- Leads molten glue from a pump head inside a tank, down through the tank's floor, to a manifold bolted underneath.
- Datum: the joint between tank and manifold, on the passage's axis.
- Pump head: underside at +106 mm, with an M12 x 1 port 10 mm deep that opens into a 7 mm passage. This thread has no shoulder or ring, and goes in with a locking sealant for 250 °C.
- Tank floor: 14 mm hole, 25 mm thick.
- Manifold: 12.00 mm reamed socket down to -13 mm, with a lead-in to -2.9 mm and an 8 mm passage below. The seal is a 9 x 1.5 mm ring.
- The manifold is fitted last, pushed on from below. Head, tank and manifold are aluminium and grow with heat.
- 70 bar, 180 to 220 °C.
- 300 a year.

Two rigid joints would fight each other when the manifold is bolted on and when everything heats up. So one end is screwed in and the other slides.

It is made from 303 stainless tube, 12 mm outside and 7 mm inside, 128.5 mm long. Each end is turned in its own chucking. The upper end has the M12 x 1 thread. The lower end stops 0.5 mm short of the end of the reamed socket and is turned down to 11.9 mm, so that it enters freely.

The ring's groove is 2 mm wide with a 9.6 mm root. In the 12 mm socket that squeezes the 1.5 mm cord by 20%. It lies 7.5 mm below the joint, past the lead-in.

The groove leaves the thinnest wall, 1.3 mm. At 70 bar its hoop stress is 7 x 7 / 2.6 = 19 MPa.

The model, in CadQuery:

```python
"""Crossover. Its origin is the middle of its lower end, 12.5 mm below the joint between tank and manifold; z runs up."""

import cadquery as cq

TANK_AT = cq.Vector(-650, 236, 210)
TANK_H = 160
HEAD_TOP = TANK_AT.z + TANK_H
HEAD_SIZE = (82, 40, 54)
HEAD_LOW = HEAD_TOP - HEAD_SIZE[2]
CROSSOVER_D, CROSSOVER_BORE, CROSSOVER_SOCKET = 12, 7, 13

CROSSOVER_Z = TANK_AT.z - (CROSSOVER_SOCKET - 0.5)
CROSSOVER_L = HEAD_LOW + 10 - CROSSOVER_Z
# (diameter, z)
CROSSOVER_PROFILE = [(11, 0), (11.9, 1), (11.9, 4), (9.6, 4), (9.6, 6), (11.9, 6), (11.9, 14), (CROSSOVER_D, 14.5), (CROSSOVER_D, CROSSOVER_L - 0.7), (10.6, CROSSOVER_L)]

result = (
    cq.Workplane("XZ")
    .polyline([(0, 0), *[(d / 2, z) for d, z in CROSSOVER_PROFILE], (0, CROSSOVER_L)])
    .close()
    .revolve(360, (0, 0), (0, 1))
    .faces("<Z")
    .workplane(origin=(0, 0, 0))
    .hole(CROSSOVER_BORE)
)
```
